The hull of a bomb disposal robot is closed by two deck plates that butt together across its width. This part sits under the joint, stiffens it and keeps water out.

Datum: the joint line on the decks' underside, middle of the hull.
- The rear deck is 6 mm thick. The front one offers a sealing land only 7 mm deep ahead of the joint.
- The rear deck has six M3 threads 8.5 mm behind the joint, at −88, −48, −16, 16, 60 and 88 mm across.
- A rubber strip 8 × 2 mm lies along the joint and must press on both decks.
- Both decks are bedded on the hull's rim in liquid gasket.
- The hull's inner walls are 190 mm apart and close in by 1.2° a side going down.
- Screw heads of 7 mm diameter stand 16 mm behind the joint. An 18 mm cable hole is centred 40 mm across and 18 mm behind; up to 3 mm of its front edge may be covered.
- IP65. 60 a year.

The beam has to press one strip against two plates while its screws reach only one of them, so it must be stiff. I mill it from 6061-T6 plate, 189 × 20 × 7 mm, which leaves at least 0.35 mm to each hull wall.

It reaches 8 mm ahead of the joint, enough to cover the front deck's land, and 12 mm behind, just short of the screw heads. Six 3.4 mm clearance holes follow the rear deck's threads.

A groove 11 mm wide and 1.6 mm deep runs the full length, centred on the joint. It locates the strip and is meant to squeeze it from 2 to 1.6 mm, a fifth. The strip's section is 16 mm², and rubber hardly loses volume. A groove 9.5 mm wide has only 15.2 mm²; in it the strip stops at about 1.68 mm and holds the beam 0.08 mm off. At 11 mm the strip fills 16 of 17.6 mm², and 1.3 mm of metal is left between the groove and the screw holes. Even if it lies against one side of the groove, the strip reaches 2.5 mm past the joint. That fit still needs a trial with the real strip.

Beam and strip end 0.5 mm short of each hull wall at the top, and there the joint is open. When the decks are bedded, both gaps must be filled with the same liquid gasket.

CAD program (build123d, mm):

```python
"""Deck beam. Backs the joint of the two decks, and presses a gasket against both"""

import math
from build123d import *

CLEAR = {2: 2.4, 2.5: 2.9, 3: 3.4, 4: 4.5, 5: 5.5, 6: 6.6, 8: 9}
HULL_HALF = 103
HULL_WALL = 8
BEAM_SCREWS = [(x, 8.5) for x in (-88, -48, -16, 16, 60, 88)]
GASKET_GROOVE = (11, 1.6)  # wide, deep; the strip's 16 mm2 need room to spread when it is squeezed
XY = Plane.XY


def outline(*corners):
    """A face through corners (x, y); a third number rounds the corner, or chamfers it if negative."""
    points, runs = [Vector(*c[:2]) for c in corners], []
    for k, corner in enumerate(corners):
        here, size = points[k], corner[2] if len(corner) > 2 else 0
        back, on = (points[k - 1] - here).normalized(), (points[(k + 1) % len(points)] - here).normalized()
        half = math.radians(back.get_angle(on)) / 2
        leg = size / math.tan(half) if size > 0 else -size
        crown = [here + (back + on).normalized() * (size / math.sin(half) - size)] if size > 0 else []
        runs.append([here + back * leg, *crown, here + on * leg] if size else [here])
    edges = []
    for run, following in zip(runs, runs[1:] + runs[:1]):
        if len(run) > 1:
            edges.append(Edge.make_three_point_arc(*run) if len(run) == 3 else Edge.make_line(*run))
        if (following[0] - run[-1]).length > 1e-6:
            edges.append(Edge.make_line(run[-1], following[0]))
    return Face(Wire(edges))


def rectangle(x0, x1, y0, y1, corner=0):
    return outline((x0, y0, corner), (x1, y0, corner), (x1, y1, corner), (x0, y1, corner))


def centred(wide, high, corner=0, at=(0, 0)):
    return rectangle(at[0] - wide / 2, at[0] + wide / 2, at[1] - high / 2, at[1] + high / 2, corner)


def disc(d, at=(0, 0)):
    return Face(Wire.make_circle(d / 2, Plane(origin=(*at, 0))))


def pad(faces, start, end, on=XY, mode=Mode.ADD):
    """Extrudes one face or several from one height on a plane to another."""
    faces = faces if isinstance(faces, list) else [faces]
    extrude([on.offset(start) * face for face in faces], amount=abs(end - start), dir=on.z_dir * math.copysign(1, end - start), mode=mode)


def pocket(faces, start, end, on=XY):
    pad(faces, start, end, on, Mode.SUBTRACT)


def holes(points, d, start, end, on=XY):
    pocket([disc(d, at) for at in points], start, end, on)


BEAM_HALF, BEAM_HIGH = HULL_HALF - HULL_WALL - 0.5, 7

with BuildPart() as beam:
    pad(rectangle(-BEAM_HALF, BEAM_HALF, -8, 12), -BEAM_HIGH, 0)
    pocket(centred(2 * HULL_HALF, GASKET_GROOVE[0]), -GASKET_GROOVE[1], 0)
    holes(BEAM_SCREWS, CLEAR[3], -BEAM_HIGH, 0)

result = beam.part
```
